This is the rear jaw of a hand clamp that carries a row of blocks by its ends. Measure from the spindle's axis and the gripping face. The tip lies 100 mm below the axis, rows stand up to 70 mm high from the tip, and only 10 mm is free behind the face at their level. A 25 mm square beam tube, corner radius 3 mm, is welded on with its end 19 mm ahead of the face. A 9 mm spindle passes through on the axis. Its 20 mm thrust washer bears forward at 16 mm with 500 N, and behind that sits a finger knob, cross-pinned from the side through its 18 mm neck 8.5 mm ahead of the face. The knob's 26 mm rim runs from 3 mm ahead of the face to 5 mm behind it. A 6 mm rod is welded to an upper corner at 29 mm, 21.4 mm from the axis. The row pushes back with 500 N, at worst 750 N, 94.5 mm below the axis. Outdoor use; 4,000 a year.

Blade, tube socket and thrust plate must stay true to each other, so they are one investment casting in weldable G20Mn5 steel. The blade is 40 x 6.5 mm. At 500 N it carries about 130 MPa just below its root, and about 200 MPa at 750 N. A 5 mm blade would pass the 300 MPa yield.

Four ridges, 0.7 mm high, have their steep side up to catch a block that slides down. The socket is 25.6 mm square, and its floor is the 3 mm plate that takes the washer.

Behind the plate a round trough widens from 23 to 36 mm, which clears the knob's rim and sheds grit. Its top is cut away in a 22 mm radius, so that fingers reach the knob and its pin can be driven from the side. The boss thins to 1.7 mm at its front edge, near the tube's own wall, for the weld.

The model, in CadQuery:

```python
"""Fixed jaw. Blade, boss and end plate in one casting. Origin: the spindle's axis in the gripping face."""

from math import radians, tan
import cadquery as cq

AXIS_Z = 100  # beam and spindle above the jaw's tip
JAW_W, EDGE_R = 40, 1.5
BLADE_T = 6.5  # the fixed jaw's cast blade
TIP_LAND, TIP_ANGLE = 1, 45
BLADE_TIP_H = (BLADE_T - TIP_LAND) * tan(radians(TIP_ANGLE))
BOSS_X, BOSS_W, BOSS_R = 36, 32, 3  # front face of the boss round the beam
LIP_W, LIP_L = 29, 4  # the boss thins toward its weld
ROOT_Z, ROOT_R = -19, 3  # between blade and boss
FLARE_FROM, FLARE_TO, FLARE_R = 2, 14, 6
COVE_Z, COVE_R = 11, 22
TROUGH_D, TROUGH_MOUTH = 23, 36  # between the cheeks: it clears the knob and sheds grit to the rear
RIDGES, RIDGE_PITCH, RIDGE_H, FIRST_RIDGE = 4, 11, 0.7, 5.5
SEAT_X, FLOOR_X, SPINDLE_HOLE = 16, 19, 9.6  # the end plate, between thrust washer and beam
SOCKET_W, FLOOR_R = 25.6, 0.5  # for the beam
TUBE_R = 3


def sharp_edges(part):
    faces = part.faces().vals()

    def is_sharp(edge):
        a, b = (f.normalAt(edge.positionAt(0.5)) for f in faces if any(edge.isSame(e) for e in f.Edges()))
        return a.getAngle(b) > radians(30)

    return part.edges().filter(is_sharp)


tip = -AXIS_Z
lip = [(BOSS_X - LIP_L, BOSS_W / 2), (BOSS_X, LIP_W / 2)]
flank = [(-BLADE_T, JAW_W / 2), (FLARE_FROM, JAW_W / 2), (FLARE_TO, BOSS_W / 2), *lip]

side = (
    cq.Workplane("XZ", origin=(0, JAW_W, 0))
    .polyline([(-BLADE_T, tip), (0, tip), (0, ROOT_Z), *[(x, -z) for x, z in lip], *lip[::-1], (-BLADE_T, BOSS_W / 2)])
    .close()
    .extrude(2 * JAW_W)
    .edges(cq.selectors.NearestToPointSelector((0, 0, ROOT_Z)))
    .fillet(ROOT_R)
    .edges("|Y")
    .edges(">>X[-2]")
    .fillet(FLARE_R)
)

plan = (
    cq.Workplane("XY", origin=(0, 0, -2 * AXIS_Z))
    .polyline([(x, -y) for x, y in flank] + flank[::-1])
    .close()
    .extrude(4 * AXIS_Z)
    .edges("|Z")
    .filter(lambda e: 0 < e.Center().x < BOSS_X - 0.1)
    .fillet(FLARE_R)
)

cove = (
    cq.Workplane("XZ", origin=(0, JAW_W, 0))
    .moveTo(SEAT_X, AXIS_Z)
    .lineTo(SEAT_X, COVE_Z)
    .tangentArcPoint((-COVE_R, -COVE_R), relative=True)
    .lineTo(-AXIS_Z, COVE_Z - COVE_R)
    .lineTo(-AXIS_Z, AXIS_Z)
    .close()
    .extrude(2 * JAW_W)
)

jaw = side.intersect(plan).cut(cove)
jaw = (
    sharp_edges(jaw)
    .filter(lambda e: e.Center().z > LIP_W / 2 and SEAT_X + 1 < e.Center().x < BOSS_X - 0.1)
    .fillet(BOSS_R)
)
jaw = (
    sharp_edges(jaw)
    .filter(lambda e: e.Center().z > tip + 1 and e.Center().x < BOSS_X - 0.1)
    .fillet(EDGE_R)
)

for k in range(RIDGES):
    z = tip + FIRST_RIDGE + k * RIDGE_PITCH
    ridge = (
        cq.Workplane("XZ", origin=(0, JAW_W / 2 - EDGE_R, 0))
        .polyline([(0, max(z - RIDGE_PITCH + RIDGE_H, tip)), (RIDGE_H, z), (0, z + RIDGE_H)])
        .close()
        .extrude(JAW_W - 2 * EDGE_R)
    )
    jaw = jaw.union(ridge)

tip_bevel = (
    cq.Workplane("XZ", origin=(0, JAW_W, 0))
    .polyline([(-BLADE_T, tip), (-TIP_LAND, tip), (-BLADE_T, tip + BLADE_TIP_H)])
    .close()
    .extrude(2 * JAW_W)
)

socket = (
    cq.Workplane("YZ", origin=(FLOOR_X, 0, 0))
    .rect(SOCKET_W, SOCKET_W)
    .extrude(BOSS_X)
    .edges("|X")
    .fillet(TUBE_R)
    .faces("<X")
    .edges()
    .fillet(FLOOR_R)
)

trough = (
    cq.Workplane("XY")
    .polyline([
        (-BLADE_T, 0), (FLOOR_X, 0), (FLOOR_X, SPINDLE_HOLE / 2), (SEAT_X, SPINDLE_HOLE / 2), (SEAT_X, TROUGH_D / 2),
        (-BLADE_T, TROUGH_MOUTH / 2),
    ])
    .close()
    .revolve(360, (0, 0, 0), (1, 0, 0))
    .edges("%CIRCLE")
    .edges(cq.selectors.RadiusNthSelector(1))
    .fillet(FLOOR_R)
)

result = jaw.cut(tip_bevel).cut(socket).cut(trough)
```
